Beside a welding gantry's track, an energy chain 190 mm wide slides in a floor trough made of 2,000 mm lengths. This part is one half of a length, and an identical half faces it. Measure from the trough's centre line, the floor and the middle of the length. The chain's two runs reach up to 210 mm. Shelves 196 mm wide fit between the walls and take M6 screws 90 mm up, at 125 or 875 mm either way from the middle. Floor brackets stand outside each joint, and their slots take M6 studs 185 mm up and 986 mm from the middle. Nothing may stick out inside. The chain's fixed end is held by M10 floor anchors 900 mm from the middle and 50 mm off the centre line. Grinding dust falls in. Yearly need: 240.

Each half is an L of 2 mm galvanised sheet, laser-cut and bent once with a 2.5 mm inside radius. The zinc spares a paint step, and one bend keeps 240 pieces a year cheap.

The wall's outer face is 100 mm from the centre line, so two halves leave 196 mm inside: a fit for the shelves, and 3 mm of play on each side of the chain. The wall is 215 mm high, 5 mm above the chain's upper run. The foot runs in under the chain and stops 10 mm short of the centre line. At 1,998 mm long, the piece leaves a 2 mm gap at each joint.

Holes near the ends take self-clinching studs, whose heads sink flush, so the chain meets a smooth wall. These holes are cut to 6.0 mm, +0.08 and -0, which an M6 clinching stud needs: in a 6.2 mm hole, 0.12 mm over the limit, it can turn under its nut or drop out. A row of 6.6 mm holes at 250 mm pitch, symmetrical about the middle, covers every shelf position whichever way round the half lies. The foot has an 11 mm hole for an anchor near each end.

The part in FreeCAD (millimetres):

```python
"""Trough side. Two of them, foot to foot, are one length of the trough."""

import math

import FreeCAD as App
import Part
from FreeCAD import Vector

CLEAR = {2: 2.4, 3: 3.4, 4: 4.5, 5: 5.5, 6: 6.6, 8: 9, 10: 11, 12: 13.5, 16: 17.5}
TROUGH_L = 2000
TROUGH_W = 200
TROUGH_H = 215
TROUGH_T = 2
CHAIN_ANCHORS, TROUGH_HOLES_X, TROUGH_HOLES_Z = [(x, 50) for x in (-900, 900)], range(-875, 900, 250), 90
TROUGH_GAP = 20
BRACKET_SCREW = (14, 185)
STUD_HOLE = 6.0  # +0.08 and -0, for M6 self-clinching studs


def strip(x, start, side, top, t, r):
    """The section of a bent sheet, t thick, with inside radius r: a foot from start out to side, and a wall up to top."""
    y, z = side - t - r, t + r  # centre of the bend

    def bend(radius):
        k = radius * math.sqrt(0.5)
        return Part.Arc(Vector(x, y, z - radius), Vector(x, y + k, z - k), Vector(x, y + radius, z)).toShape()

    return Part.Face(Part.Wire([
        Part.makeLine(Vector(x, start, 0), Vector(x, y, 0)),
        bend(r + t),
        Part.makeLine(Vector(x, side, z), Vector(x, side, top)),
        Part.makeLine(Vector(x, side, top), Vector(x, side - t, top)),
        Part.makeLine(Vector(x, side - t, top), Vector(x, side - t, z)),
        bend(r),
        Part.makeLine(Vector(x, y, t), Vector(x, start, t)),
        Part.makeLine(Vector(x, start, t), Vector(x, start, 0)),
    ]))


def foot_holes(spots, d):
    return [Part.makeCylinder(d / 2, TROUGH_T + 2, Vector(x, y, -1)) for x, y in spots]


def wall_holes(spots, d):
    y = TROUGH_W / 2 - TROUGH_T - 1
    return [Part.makeCylinder(d / 2, TROUGH_T + 2, Vector(x, y, z), Vector(0, 1, 0)) for x, z in spots]


TROUGH_STUDS = [(side * (TROUGH_L / 2 - BRACKET_SCREW[0]), BRACKET_SCREW[1]) for side in (-1, 1)]

half = TROUGH_L / 2 - 1
p = strip(-half, TROUGH_GAP / 2, TROUGH_W / 2, TROUGH_H, TROUGH_T, 2.5).extrude(Vector(2 * half, 0, 0))
p = p.cut(
    foot_holes(CHAIN_ANCHORS, CLEAR[10])
    + wall_holes([(x, TROUGH_HOLES_Z) for x in TROUGH_HOLES_X], CLEAR[6])
    + wall_holes(TROUGH_STUDS, STUD_HOLE)
)

result = p
Part.show(result)
```
